Under the round pan of a fruit press, three of these stiffeners each run from the central post to a leg. The post is 40 mm across and reaches 33 mm below the pan's flat underside. All radii count from its axis. At radius 192 mm begins a leg pad, 4 mm thick, lying against the pan. From the pad's underside a 22 mm round leg stub leans outward at 11 degrees, its axis starting at radius 208 mm. Fruit presses on the pan with 8 kN, spread evenly out to radius 164 mm, and six stiffeners share it. The underside gets splashed and washed. Yearly need: 4,500.

This is a cantilever from the post, so it is deepest near there and tapers outward. I cut it by laser from 3 mm S355 plate, flat, with no bends.

A sixth of 8 kN is 1.33 kN, acting about 89 mm from the post's face. The rib reaches 32 mm below the pan at the post, where its clipped corner leaves 27 mm of depth. That is 365 mm³ of section modulus, and 1.33 kN × 89 mm gives roughly 325 MPa against a yield of 355, without help from the pan.

The 5 mm clipped corner lets the weld between post and pan run past. At the outer end the upper edge steps down 4 mm to pass under the leg pad, and the end face slopes at 11 degrees to lie along the leaning stub. It is 11 mm high there, so the rib also braces the stub. It is welded all along and powder coated with the pan.

The part in FreeCAD (millimetres):

```python
"""Leg rib. x runs outward from the post's face, which is at radius 20 mm, and y runs down from the pan's underside."""

import FreeCAD as App
import Part
from FreeCAD import Vector
from math import cos, radians, tan

PLATE = 3
HEAVY = 4
BOSS_D = 40
RIB_H = 32
RIB_TIP = 11
RIB_CLIP = 5
LEG_D = 22
LEG_R, SPLAY = 208, 11
PAD_W = 32
PAD_FROM = LEG_R - BOSS_D / 2 - PAD_W / 2
LEG_RIB_L = LEG_R - BOSS_D / 2 - LEG_D / 2 / cos(radians(SPLAY))
LEG_RIB_OUTLINE = [(RIB_CLIP, 0), (PAD_FROM, 0), (PAD_FROM, HEAVY), (LEG_RIB_L, HEAVY),
                   (LEG_RIB_L + RIB_TIP * tan(radians(SPLAY)), HEAVY + RIB_TIP), (0, RIB_H), (0, RIB_CLIP)]

points = [Vector(x, y, -PLATE / 2) for x, y in LEG_RIB_OUTLINE]
outline = Part.makePolygon(points + points[:1])
result = Part.Face(outline).extrude(Vector(0, 0, PLATE))
Part.show(result)
```
